The rear of the motor needs a lid over its encoder that also carries the cable outlet and stands up to water jets. Distances run rearward from the joint with the housing; y is up.

The housing's end is a 64 mm round with ribs out to 68 mm across and flats 42 wide above and below, 34 from the axis. It has M3 threads at (±17, −30) and (±30, 17), for M3 × 12 screws. A 1 mm rubber gasket lies on the round and the top. A neck of 57.45 mm stands up 6 mm inside.

The encoder is 36 mm across and ends at 32 mm; leads loop round it out to radius 26. The outlet's 28 mm square base sits on top, 34 mm above the axis, centred at 18.5 mm. It needs a 16 mm lead hole and four M3 threads on a 22.6 mm square; its screws go 4.5 mm deep. The whole must end before 57 mm. We build 10,000 motors a year.

Barrel, outlet pad and screw plate in one thin piece call for pressure die casting, in A380. The gasket seals on the end face, so one core can hollow barrel and pad together and draw straight out of the mouth.

The barrel is 62.6 mm outside and the end wall 2.8 mm, which leaves about 3 mm behind the encoder at an overall length of 38 mm. The roof under the pad is only 2 to 3 mm thick, too thin for threads. Two ribs 4.2 mm wide run beneath it and take the four M3 holes blind, so no water can follow the screws.

The gasket lies in a rebate 0.75 mm deep and is squeezed by a quarter. The side ribs stay at full height and land on the housing, so the screws cannot crush the rubber. A 1.3 mm chamfer inside the mouth gives displaced rubber somewhere to go. The screw plate is 6 mm thick, which leaves 6 mm of each screw in the housing.

CAD program (build123d, mm):

```python
"""Encoder cover. Its ribs land on the housing, metal to metal, and set the squeeze of the gasket in the rebate between them."""

import functools
import math
from build123d import *

FLANGE_T = 9
HOUSING_L, COVER_L = 124, 38
JOINT = FLANGE_T + HOUSING_L  # from the motor's front mounting face to the cover's joint face, which is z = 0 here; SWIVEL_AT counts from the mounting face too
ACROSS, ROUND_D, FLAT_W = 68, 64, 42
MID_RIB, OUTER_RIB, RIB_FLANK = 5.3, 13.5, 20  # half width, inner edge, slope of the flanks
RIB_R, CHANNEL_R, CORNER_R = 0.7, 1.5, 4
COVER_D, COVER_PLATE, COVER_STEP, COVER_R, PAD_R, PLATE_R = 62.6, 6, 0.2, 1.5, 3, 0.6
SCREW_A, SCREW_B = 17, 30
FLANGE_SCREWS = [(SCREW_A, SCREW_B), (-SCREW_A, SCREW_B), (SCREW_B, -SCREW_A), (-SCREW_B, -SCREW_A)]
COVER_SCREWS = [(x, -y) for x, y in FLANGE_SCREWS]
M3 = 3
M3_CORE = 2.5
M3_CLEAR = 3.4
STOCK = 0.4
COVER_WALL, ROOF_T, RIB_W, RIB_TIP, CORE_R = 2.8, 2, 4.2, 26.6, 2.1  # two ribs under the pad take the receptacle's screws
COVER_DRAFT, PLATE_DRAFT, CORE_DRAFT = 0.8, 2, 1.6
REBATE = 0.75
REBATE_D = 64.6
REBATE_FROM = 22.7
COVER_LEAD = 1.3  # the chamfer of the cover's mouth takes the rubber that the squeeze drives inward
SPIGOT_D = 57.5
NECK_L = 6
SWIVEL_AT = 151.5
BASE_HOLES = 22.6
PAD_BORE, PAD_TAP, PAD_DRILL = 16, 5.3, 6.3


def turned(profile, mode=Mode.ADD):
    """Revolves an outline of (radius, z) about z, in the part that is being built."""
    revolve(Face(Wire.make_polygon([(r, 0, z) for r, z in profile])), Axis.Z, mode=mode)


def drilled(d, depth, core=None, core_depth=None):
    """A blind hole down from z = 0, with its drill's point: plain, or a thread of d over a deeper core hole."""
    core, core_depth = core or d, core_depth or depth
    step = [(d / 2, -depth), (core / 2, -depth)] if core < d else []
    outline = [(0, 0), (d / 2, 0), *step, (core / 2, -core_depth), (0, -core_depth - core / 2 / math.tan(math.radians(70)))]
    return Solid.revolve(Face(Wire.make_polygon([(r, 0, z) for r, z in outline])), 360, Axis.Z)


@functools.cache
def ribbed_section(less=0.0):
    """A round with a flat above and below and three ribs on each side."""
    x, y, foot = ACROSS / 2 - less, FLAT_W / 2 - less, 12
    run = foot * math.tan(math.radians(RIB_FLANK))
    with BuildSketch() as section:
        Circle(ROUND_D / 2 - less)
        Rectangle(2 * y, 2 * x)
        Polygon((x - foot, -MID_RIB - run + less), (x, -MID_RIB + less), (x, MID_RIB - less), (x - foot, MID_RIB + run - less), align=None)
        Polygon((x - foot, OUTER_RIB - run + less), (x, OUTER_RIB + less), (x, y), (x - foot, y), align=None)
        mirror(about=Plane.XZ)
        mirror(about=Plane.YZ)
        for low, high, radius in ((y - 0.01, x, CORNER_R), (1, OUTER_RIB, CHANNEL_R)):
            fillet([v for v in section.vertices() if low < abs(v.Y) < high and math.hypot(v.X, v.Y) < ROUND_D / 2 + 0.01], radius)
        fillet([v for v in section.vertices() if abs(max(abs(v.X), abs(v.Y)) - x) < 0.01], RIB_R)
    return section.sketch


COVER_SEAT = [(SPIGOT_D / 2 + COVER_LEAD, REBATE), (SPIGOT_D / 2, REBATE + COVER_LEAD), (SPIGOT_D / 2, NECK_L + 0.5)]
PAD = Plane(origin=(0, ACROSS / 2, SWIVEL_AT - JOINT), x_dir=(0, 0, 1), z_dir=(0, 1, 0))
BASE_SCREWS = [(i * BASE_HOLES / 2, j * BASE_HOLES / 2) for i in (-1, 1) for j in (-1, 1)]


@functools.cache
def cover_core():
    """The room inside follows barrel and pad at an even wall, but for the two ribs"""
    roof = ACROSS / 2 - ROOF_T
    with BuildPart() as core:
        with BuildSketch(Plane.XY.offset(-STOCK)) as room:
            Circle(SPIGOT_D / 2 - STOCK)
            Rectangle(FLAT_W - 2 * COVER_WALL, roof, align=(Align.CENTER, Align.MIN))
            with Locations([(side * BASE_HOLES / 2, roof) for side in (-1, 1)]):
                SlotOverall(2 * (roof - RIB_TIP), RIB_W, rotation=90, mode=Mode.SUBTRACT)
            fillet([v for v in room.vertices() if abs(v.Y - roof) < 0.01], CORE_R)
            fillet([v for v in room.vertices() if abs(abs(v.X) + COVER_WALL - FLAT_W / 2) < 0.01 and v.Y < RIB_TIP], CORE_R)
        extrude(amount=COVER_L + STOCK - COVER_WALL)
        draft([f for f in core.faces() if abs(f.normal_at().Z) < 0.1], Plane.XY.offset(-STOCK), CORE_DRAFT)
        fillet(core.edges().group_by(Axis.Z)[-1], 1)
    return core.part


@functools.cache
def cover_casting():
    """The encoder cover as it leaves the pressure die, parted at its joint face."""
    top = ACROSS / 2 + 2 * STOCK
    parting, core = Plane.XY.offset(-STOCK), cover_core()
    with BuildPart() as casting:
        extrude(parting * ribbed_section(COVER_STEP), COVER_PLATE + PLATE_R + STOCK)
        draft([f for f in casting.faces() if abs(f.normal_at().Z) < 0.1], parting, PLATE_DRAFT)
        with BuildSketch(Plane.XZ):  # the plate's back runs into the barrel with a radius
            with Locations((COVER_D / 2 - 0.15, COVER_PLATE)):
                RectangleRounded(COVER_D, COVER_PLATE, PLATE_R, align=(Align.MIN, Align.MIN))
        revolve(axis=Axis.Z, mode=Mode.SUBTRACT)
        split(bisect_by=PAD.offset(-5), keep=Keep.BOTTOM)
        with BuildSketch(parting) as barrel:
            Circle(COVER_D / 2)
            Rectangle(FLAT_W, top, align=(Align.CENTER, Align.MIN))
            fillet(barrel.vertices().group_by(Axis.Y)[-1], PAD_R)
            fillet([v for v in barrel.vertices() if 15 < v.Y < ROUND_D / 2 - 5], 1)
        extrude(amount=COVER_L + STOCK, taper=COVER_DRAFT)
        fillet(casting.edges().group_by(Axis.Z)[-1], COVER_R)
        add(core, mode=Mode.SUBTRACT)
    return casting.part


with BuildPart() as cover:
    add(cover_casting())
    split(bisect_by=Plane.XY)
    split(bisect_by=PAD, keep=Keep.BOTTOM)
    with BuildSketch():
        Circle(REBATE_D / 2)
        with Locations((0, REBATE_FROM)):
            Rectangle(ACROSS, ACROSS / 2, align=(Align.CENTER, Align.MIN))
    extrude(amount=REBATE, mode=Mode.SUBTRACT)
    turned([(0, REBATE), *COVER_SEAT, (0, COVER_SEAT[-1][1])], Mode.SUBTRACT)
    with Locations([(x, y, COVER_PLATE) for x, y in COVER_SCREWS]):
        Hole(M3_CLEAR / 2, COVER_PLATE)
    with Locations(PAD):
        Hole(PAD_BORE / 2, ACROSS / 4)
        with Locations(BASE_SCREWS):
            add(drilled(M3, PAD_TAP, M3_CORE, PAD_DRILL), mode=Mode.SUBTRACT)

result = cover.part
```
